- Insulates a steel tie rod that runs between two rows of battery cells in a farm carrier.
- The rod is M8. The rows' metal cans stand 22 mm apart, and the rod runs midway between them.
- Steel end plates, 595 mm apart, are pulled together by the rods to clamp the cells. Each carries a soft foam pad, 6 mm thick when free, with a 14 mm hole for the rod.
- The clamping force belongs on the cells alone.
- Up to 58 V between neighbouring cans; vibration and bumps; dry, inside a closed case.
- 200 a year.

The rod must never touch a can, even after years of shaking. A thin sleeve would insulate it but let it swing, and wear through. So the sleeve fills the gap: 22 mm outside, touching both rows, which also keeps them apart. The bore is 8.4 mm, an easy slide over the M8 rod, and that leaves a wall of 6.8 mm.

Acetal insulates, slides without grinding itself away, and can be extruded as thick tube. 22 x 8.4 is not a usual stock size, so the tube is extruded to order, some 120 m a year, and the only operation left is a saw cut.

The length keeps the sleeve out of the clamping. Between the free pads there is 595 - 2 x 6 = 583 mm, and the sleeve is 582. It can't pass the pads' 14 mm holes, so it stays in place, with 1 mm to spare at 20 °C, and the plates press on the cells and not on it. Acetal grows by about 0.11 mm per metre and kelvin, and the steel rods by 0.012. At 50 °C the sleeve has therefore gained 0.582 x 0.098 x 30 = 1.7 mm on them, and presses some 0.4 mm into each pad. The foam is soft, so that takes only a few newtons from the cells.

The model, in CadQuery:

```python
"""Rod sleeve."""

import cadquery as cq

CELL = (72, 174, 204)
CELL_POLES = 123
CELL_ROW = 8
CELL_FRONT = -468
FILM, SHIMS = 1, 4  # a self-adhesive separator lies between each two cells; those at the front of a row are added or left out until the end pads are squeezed a third
CELL_PITCH = CELL[0] + FILM
CELL_Y = (CELL_PITCH + CELL_POLES) / 2
CELL_BACK = CELL_FRONT + CELL_ROW * CELL_PITCH - FILM
END_PAD = 6
END_GAP = 4
SLEEVE_D, SLEEVE_WALL = 2 * CELL_Y - CELL[1], 6.8  # round the tie rods, between the rows

CELL_X = [CELL_FRONT + CELL[0] / 2 + n * CELL_PITCH for n in range(CELL_ROW)]
SEPARATOR_X = [*(CELL_FRONT - n * FILM for n in range(SHIMS, 0, -1)), *(x + CELL[0] / 2 for x in CELL_X[:-1])]
CLAMP_X = (SEPARATOR_X[0] - END_GAP, CELL_BACK + END_GAP)
STACK_L = CLAMP_X[1] - CLAMP_X[0]

SLEEVE_L = STACK_L - 2 * END_PAD - 1
bore = SLEEVE_D - 2 * SLEEVE_WALL
outside = SLEEVE_D
t = SLEEVE_L

result = cq.Workplane("XY").circle(outside / 2).circle(bore / 2).extrude(t)
```
